- One of two cross members by which a food cabinet is lifted from below. Laden, the cabinet weighs 160 kg.
- Datum: underside of the cabinet's frame (z = 0), middle of the frame in x.
- The frame's side tubes are 552 mm apart inside and reach from z 0 to 25. The floor sheet lies on them at z 25. This part is welded in between.
- The lifting pad touches it from below over x ±158.
- A locating cone, 10 mm high, is screwed up under its middle with an M6 cap screw from above. The cone must not hang below z = 0.
- One of the two carries an electrical contact on its side: two M3 screws at x ±18, z 17.5.
- Needed: 600 a year, painted with the frame.

The cone takes the lowest 10 mm and the floor starts at 25, so 15 mm of height is left. I use flat steel tube, 60 x 15 x 2 mm, sawn to 552 mm. It welds straight to the frame, and its 60 mm width gives the pad a broad face.

Each tube carries 785 N, half at either end, 276 mm from the middle. If the pad presses evenly, that makes 392 N × (276 − 79) mm = 77 N m at the middle. There the screw's holes leave a section modulus of about 1,100 mm³, so the stress is 70 MPa against the steel's 235 MPa.

The cone's screw has its head inside the tube: a 6.6 mm hole in the lower wall, and above it a 13 mm hole in the upper wall that lets the 10 mm head and the key in. Two M3 threads in one side wall hold the contact. Both tubes get them, so there is only one piece to stock.

The model, in OpenSCAD:

```openscad
// Cross tube. The origin is the middle of the tube, 17.5 mm above the underside of the cabinet's frame.

$fn = 96;
eps = 0.01;

CLEAR_M6 = 6.6;  // clearance hole
TARGET_HOLES = [-18, 18];
FRAME_W = 672;
TUBE = [60, 25, 1.5];
CROSS_TUBE = [60, 15, 2];  // width, height, wall
TUBE_R = 3;

CROSS_L = FRAME_W - 2 * TUBE[0];
ACCESS_D = 13;
TAP_D = 3;

module holes(d, at, z0 = -300, z1 = 300) {
    for (p = at)
        translate([p[0], p[1], z0])
            cylinder(d = d, h = z1 - z0);
}

// Holes that start at the given points and run along -y.
module cross_holes(d, at, depth) {
    for (p = at)
        translate(p + [0, eps, 0])
            rotate([90, 0, 0])
                cylinder(d = d, h = depth + 2 * eps);
}

module rounded_rectangle(w, h, r) {
    offset(r = r)
        square([w - 2 * r, h - 2 * r], center = true);
}

module tube_section(w, h, wall, r) {
    difference() {
        rounded_rectangle(w, h, r);
        rounded_rectangle(w - 2 * wall, h - 2 * wall, r - wall);
    }
}

TARGET_TAPS = [for (x = TARGET_HOLES) [x, CROSS_TUBE[0] / 2, 0]];

difference() {
    rotate([90, 0, 90])
        linear_extrude(height = CROSS_L, center = true)
            tube_section(CROSS_TUBE[0], CROSS_TUBE[1], CROSS_TUBE[2], TUBE_R);
    holes(CLEAR_M6, [[0, 0]]);
    holes(ACCESS_D, [[0, 0]], 0, CROSS_TUBE[1]);  // lets the cone's screw in
    cross_holes(TAP_D, TARGET_TAPS, CROSS_TUBE[2]);
}
```
